At the tip of each drone arm two motors sit back to back, each on a plate like this. Datum: the motor's axis, with x pointing outward along the arm.

- Arm: 24 mm wide, ending at x = −15, with two M3 bolts at (−35, ±7).
- Second plate 34 mm away, joined by M3 spacers at (26, ±25.5) and (−27, ±25.5).
- Motor: 56 mm across, four M3 on a 30 mm circle at 45 degrees. Its shaft stands 2.5 mm out of the mounting face, with an 11 mm clip.
- The motor's wires leave through a 9 mm hole at (20, 0). Its four 9 mm air holes lie on the same radius, at 70, 110, 250 and 290 degrees.
- Load: 32 N of thrust either way and 1 N m of torque.
- Outdoors, dry. It should be light, as it sits at the arm's end.
- 1,600 a year.

Thrust acts 35 mm from the arm's bolts. If the second plate gave no help, 32 N would bend this one with 1.12 N m. Across the bolt row about 44 mm of material is left beside the holes. At 3 mm thick that is 17 MPa, well within phenolic laminate, which is about half as dense as aluminium and cheap to rout from sheet.

The 3 mm also hides the 2.5 mm shaft end, and a 13 mm centre hole clears the clip. Wire and air holes match the motor's, so cooling air passes straight through, beyond the arm's end.

The outline is 64 mm wide, which leaves at least 3.2 mm between the spacers' holes and the rounded corners. Its ends are drawn in to rounded noses, about 80 mm apart, which saves weight at the corners. The outer nose still stands 10.6 mm beyond the motor, where it carries little: cut off straight at x = 31, the plate would be about 1 g lighter and keep its 3.2 mm beside the spacers' holes. Everything is a through cut, so the plate is drilled and routed from one side.

The model, in FreeCAD:

```python
"""Pod plate."""

import FreeCAD as App
import Part
from FreeCAD import Vector
from math import acos, cos, radians, sin, tan

PLATE = 3
CLEAR = {3: 3.4, 4: 4.5}  # clearance holes, by thread
SIDES = (-1, 1)
TIP_AT = -35
TIP_BOLTS = [(TIP_AT, s * 7) for s in SIDES]
POD_POSTS = [(x, s * 25.5) for x in (26, -27) for s in SIDES]
MOTOR_BOLTS = 30
MOTOR_LEAD = 20
MOTOR_VENT, MOTOR_VENTS = 9, (70, 110, 250, 290)  # through the motor's base and this plate, beyond the arm's end


def polar(r, angle):
    return r * cos(radians(angle)), r * sin(radians(angle))


def square(circle):
    """Four bolts on a circle."""
    return [polar(circle / 2, a) for a in (45, 135, 225, 315)]


def outline(corners, mirrored=False):
    """A face through corners (x, y) or (x, y, radius); mirrored: the corners are its half on +y."""
    if mirrored:
        corners = [*corners, *[(c[0], -c[1], *c[2:]) for c in reversed(corners) if c[1]]]
    turns = []
    for k, corner in enumerate(corners):
        before, here, after = (Vector(c[0], c[1], 0) for c in (corners[k - 1], corner, corners[(k + 1) % len(corners)]))
        u, v, r = (before - here).normalize(), (after - here).normalize(), sum(corner[2:])
        half = acos(u.dot(v)) / 2
        turns.append([here + u * (r / tan(half)), here + (u + v).normalize() * (r * (1 / sin(half) - 1)), here + v * (r / tan(half))] if r else [here])
    edges = []
    for turn, following in zip(turns, turns[1:] + turns[:1]):
        edges += [Part.Arc(*turn).toShape()] if len(turn) > 1 else []
        edges.append(Part.LineSegment(turn[-1], following[0]).toShape())
    return Part.Face(Part.Wire(edges))


def holes(d, points):
    """Cylinders to cut through the plate."""
    return [Part.makeCylinder(d / 2, PLATE + 2, Vector(x, y, -1)) for x, y in points]


plate = outline([(43, 0, 55), (30, 32, 13), (-32, 32, 15), (-47, 0, 50)], True).extrude(Vector(0, 0, PLATE))
plate = plate.cut(
    holes(CLEAR[3], POD_POSTS + TIP_BOLTS + square(MOTOR_BOLTS))
    + holes(13, [(0, 0)])
    + holes(MOTOR_VENT, [polar(MOTOR_LEAD, a) for a in (0, *MOTOR_VENTS)])
)

result = plate
Part.show(result)
```
